- Lifts one corner of a heavy-lift quadcopter; turns clockwise seen from above. 2,000 a year.
- Diameter 381 mm, fixed by the aircraft's class.
- Datum: top of the motor's seat, on its axis.
- Seat: 17 mm across with radial grooves. Below it the motor widens as a cone to 50 mm.
- Shaft: ground 5.99 mm up to 10 mm above the seat, then M6 to 25 mm. A lock nut 9 mm high with a 14.2 mm flange clamps the hub, and its whole thread must engage.
- Duty: 36 N in hover, 67 N at 8,700 rpm, with 1.6 N m available.
- It must run true on the shaft. Balancing is done by hand.
- Outdoor use, -10 to 40 °C, with the odd knock from grass.

Twisted blades in these numbers pay for a mould, and PA6-GF30 gives a stiff, tough blade straight from it. At 8,700 rpm the tips move at 911 rad/s × 0.19 m = 174 m/s, about half the speed of sound.

There are three blades. The chord is widest, about 35 mm, near a radius of 76 mm. The blade angle falls from 21° there to 10° at 155 mm, since the outer sections move faster. Thickness goes from under 5 mm at the root to 1.2 at the tip, and both edges keep a 0.8 mm land so that the nylon fills them.

The hub is 20 mm across and 13 high, so the nut starts above the foot of the thread and ends below the shaft's top. Six tapered cores from below, 10 mm deep, keep it from being a thick lump that sinks. It drafts 1° both ways from mid-height.

The gate sits where the bore will be. Drilling removes it, and reaming to 6 H7 gives a true bore to balance on.

The model, in CadQuery:

```python
"""Propeller CW."""

import math
import cadquery as cq

SHAFT_D = 6
PROP_D, BLADES, PROP_BORE = 381, 3, SHAFT_D  # reamed H7, on the ground seat of an M6 motor shaft
PROP_HUB_D, PROP_HUB_H, PROP_HUB_R, PROP_PARTING, PROP_DRAFT = 20, 13, 0.8, 6.5, 1
CORE_D, CORE_PCD, CORE_DEPTH = 3.4, 12.6, 10  # the hub is cored out from below
EDGE_LAND, CAMBER = 0.8, 0.035
BLADE = [  # radius, leading edge (y, z), trailing edge (y, z), thickness
    (6, (7.2, 8.6), (-7.2, 4.2), 4.8), (18, (10.2, 9.9), (-9.2, 2.9), 4.8), (31, (13.1, 11.2), (-10.9, 1.2), 4.8),
    (45, (15.7, 12), (-12.6, -0.3), 4.8), (60, (17.7, 12.3), (-13.8, -0.9), 4.7), (76, (18.7, 12.1), (-14, -0.6), 4.5),
    (95, (18.2, 11.5), (-13, 0.8), 4.1), (115, (16.5, 10.5), (-11.5, 2.6), 3.6), (135, (14.3, 9.6), (-9.6, 4.2), 3),
    (155, (11.7, 8.9), (-7.7, 5.5), 2.4), (172, (8.9, 8.5), (-6.4, 6.4), 1.9), (184, (6.9, 8.2), (-5.5, 6.9), 1.5),
    (PROP_D / 2, (3.6, 7.9), (-5, 7.1), 1.2)]


def revolved(points):
    """A solid of revolution about z through (diameter, z)."""
    return cq.Workplane("XZ").polyline([(d / 2, z) for d, z in points]).close().revolve(360, (0, 0, 0), (0, 1, 0))


def airfoil(row, hand, side):
    """Bezier poles of a blade section's upper face (side 1), mean line (0) or lower face (-1), from the leading edge."""
    _, (y0, z0), (y1, z1), thickness = row
    swell, arch = thickness - EDGE_LAND, CAMBER * abs(y1 - y0)
    poles = [(0, 0, 0), (0.03, 0.62, 0.25), (0.35, 0.68, 2.2), (1, 0, 0)]  # share of the chord, of the swell and of the arch
    return [(hand * (y0 + s * (y1 - y0)), z0 + s * (z1 - z0) + a * arch + side * (EDGE_LAND / 2 + t * swell)) for s, t, a in poles]


hand = -1
drilled = True

sections = []
for row in BLADE:
    upper, lower = airfoil(row, hand, 1), airfoil(row, hand, -1)
    section = (
        cq.Workplane("YZ", origin=(row[0], 0, 0))
        .bezier(upper)
        .lineTo(*lower[-1])
        .bezier(lower[::-1])
        .close()
    )
    sections.append(section.val())
blade = cq.Workplane(obj=cq.Solid.makeLoft(sections))

lean = 2 * math.tan(math.radians(PROP_DRAFT))
prop = revolved([(0, 0), (PROP_HUB_D - lean * PROP_PARTING, 0), (PROP_HUB_D, PROP_PARTING), (PROP_HUB_D - lean * (PROP_HUB_H - PROP_PARTING), PROP_HUB_H), (0, PROP_HUB_H)])
prop = prop.edges(">Z").fillet(PROP_HUB_R)
for i in range(BLADES):
    prop = prop.union(blade.rotate((0, 0, 0), (0, 0, 1), i * 360 / BLADES))

core = cq.Solid.makeCone(CORE_D / 2, (CORE_D - lean * CORE_DEPTH) / 2, CORE_DEPTH)
cores = cq.Workplane("XY").polarArray(CORE_PCD / 2, 30, 360, 2 * BLADES).eachpoint(lambda loc: core.moved(loc))
prop = prop.cut(cores)
if drilled:
    prop = prop.cut(cq.Workplane("XY").circle(PROP_BORE / 2).extrude(PROP_HUB_H))

result = prop
```
